Two cable clamps have to be held on the side of a robot's turning column, where the cables start their way up the arm.

- Datum: the rear upper one of four cast bosses; x forward, y up. All four end in one vertical plane and have M8 threads at (0, 0), (67, 0), (209, −26) and (280, −24) mm.
- Clamp centres: (35, −68), upright, and (243, −64), tilted by 4° with its top to the rear.
- Each clamp has a foot 88 by 26 mm and 5 mm thick, with two holes 74 mm apart for M5 × 10 screws.
- Heads of large screws lie 1 mm behind the bosses' plane, so nothing may stick out at the back, and no nut can be reached there.
- Cables may drag lengthwise, which is across the foot's 26 mm, with 100 N at 77 mm from the foot's seat.
- Dust and splashes.
- 1,500 brackets a year.

All four bosses end in one plane and both clamps face the same way, so a flat plate is enough. It is laser cut from mild steel, tapped and painted black, with no bends and no tool.

The thickness comes from the clamp screws. They are 10 mm long and pass a 5 mm foot, and nuts can't be reached. A 5 mm plate gives each M5 thread a full 5 mm and ends flush with the screw's tip, so the screw heads behind stay clear.

A drag of 100 N at 77 mm makes 7.7 N m and tips the foot over its edge, 13 mm from the two screws: 7.7 / 0.013 / 2 = 296 N each. That is little for such a thread.

The outline is 410 by 152 mm. It rises round each pair of 9 mm boss holes and is lower between the clamps. At the lower front it runs on beyond the second clamp.

The part in CadQuery (millimetres):

```python
"""Table bracket, drawn where it sits on the turning column: x forward, y to the left, z up, with the origin on the column's axis at the robot's foot.

The brief's datum, the end of the rear upper boss, is at (-195, -295, 460), and the brief's y is z here. The plate's back lies on y = -295, its front on y = -300."""

import math
import cadquery as cq

CLEARANCE = {3: 3.4, 4: 4.5, 5: 5.5, 6: 6.6, 8: 9, 10: 11, 12: 13.5, 16: 17.5, 20: 22}

OUTER_CHEEK_Y = -265
CHEEK_PLATE = 18
BRACKET = 5                 # the flat brackets' sheet, as thick as the M5 threads in it
TWIN_HOLES = [(0, -37), (0, 37)]
TABLE_BRACKET_Y = OUTER_CHEEK_Y - CHEEK_PLATE - 12
TABLE_BRACKET = [(-235, 345, 8), (-30, 345, 8), (-20, 322, 6), (150, 328, 8), (180, 352, 8), (115, 400, 8), (115, 446, 6), (0, 446, 6), (-10, 412, 6), (-95, 412, 6), (-110, 474, 6), (-212, 474, 6), (-235, 412, 6)]
TABLE_BRACKET_SCREWS = [(-195, 460), (-128, 460), (14, 434), (85, 436)]     # M8
TABLE_CLAMPS = [(-160, 392, 0), (48, 396, 4)]


def clamp_spots(u, v, way):
    """A clamp stands on the plate at u, v; the cable runs through it at the angle "way"."""
    c, s = math.cos(math.radians(way)), math.sin(math.radians(way))
    return [(u + a * c - b * s, v + a * s + b * c) for a, b in TWIN_HOLES]


TABLE_CLAMP_SCREWS = [spot for clamp in TABLE_CLAMPS for spot in clamp_spots(*clamp)]     # M5

bracket = (
    cq.Workplane("XZ", origin=(0, TABLE_BRACKET_Y, 0))
    .polyline([(x, z) for x, z, _ in TABLE_BRACKET])
    .close()
    .extrude(BRACKET)
)
for x, z, radius in TABLE_BRACKET:
    corner = cq.selectors.NearestToPointSelector((x, TABLE_BRACKET_Y - BRACKET / 2, z))
    bracket = bracket.edges(corner).fillet(radius)

result = (
    bracket.faces("<Y")
    .workplane(origin=(0, TABLE_BRACKET_Y - BRACKET, 0))
    .pushPoints(TABLE_BRACKET_SCREWS)
    .hole(CLEARANCE[8])
    .faces("<Y")
    .workplane(origin=(0, TABLE_BRACKET_Y - BRACKET, 0))
    .pushPoints(TABLE_CLAMP_SCREWS)
    .hole(5)
)
```
